We need a small spacer that sets the vapour slots in a diffusion pump's jet stack. Three sit at equal angles on each of three round necks, so a pump takes nine and a year takes 1,080. Each is welded to its neck, and stays there when the part above is lifted off.

The necks are 125, 85 and 46 mm in outside radius. Measured from a neck's top face and side, the top is a rim 12.75 mm wide, the outside corner has a radius of 4.75 mm, and the side is straight down to 9.5 mm, where it begins to widen. The part above must rest 2 mm over the top face. Its bore is 2.4 mm larger in radius than the neck, with an inside corner of 3.25 mm, and it must stay centred yet lift off by hand for cleaning.

Spring and weight put up to 69 N on three spacers. Vapour passes between the spacers at up to about 240 C.

One bent strip can do both jobs: a flat leg carries the part above, and an upright leg centres it. I laser-cut it from 2 mm DC01, so the sheet's thickness is the 2 mm gap, then bend it once, tumble it and nickel-plate it. The load is only 69 / 3 = 23 N each.

The upright leg leaves 0.4 mm to the bore above, enough to lift the tier off. The strip is 8 mm wide. On the smallest neck its flat outer face has corners at a radius of 48.17 mm inside a 48.4 mm bore; a strip wider than about 12 mm would jam there. Three of them cover only 24 of that neck's 289 mm circumference.

Both legs end 8.5 mm from the neck's corner, so the upright one stops before the neck widens. The bend is 2 mm inside and 4 mm outside, and clears the rounded corners of both neighbours.

CAD program (build123d, mm):

```python
"""Nozzle spacer."""

from build123d import *

JET_GAP = 2
SPACER_W, SPACER_LEG = 8, 10.5
SPACER_LINE = [(JET_GAP - SPACER_LEG, JET_GAP / 2), (JET_GAP / 2, JET_GAP / 2), (JET_GAP / 2, JET_GAP - SPACER_LEG)]


def sheet_section(points, t, radius):
    """The section of formed sheet about a middle line with rounded corners."""
    with BuildSketch() as section:
        with BuildLine():
            FilletPolyline(*points, radius=radius)
        trace(line_width=t)
    return section.sketch


points = SPACER_LINE
t = JET_GAP
width = SPACER_W

with BuildPart() as part:
    with BuildSketch(Plane.XZ):
        add(sheet_section(points, t, 1.5 * t))
    extrude(amount=width / 2, both=True)

result = part.part
```
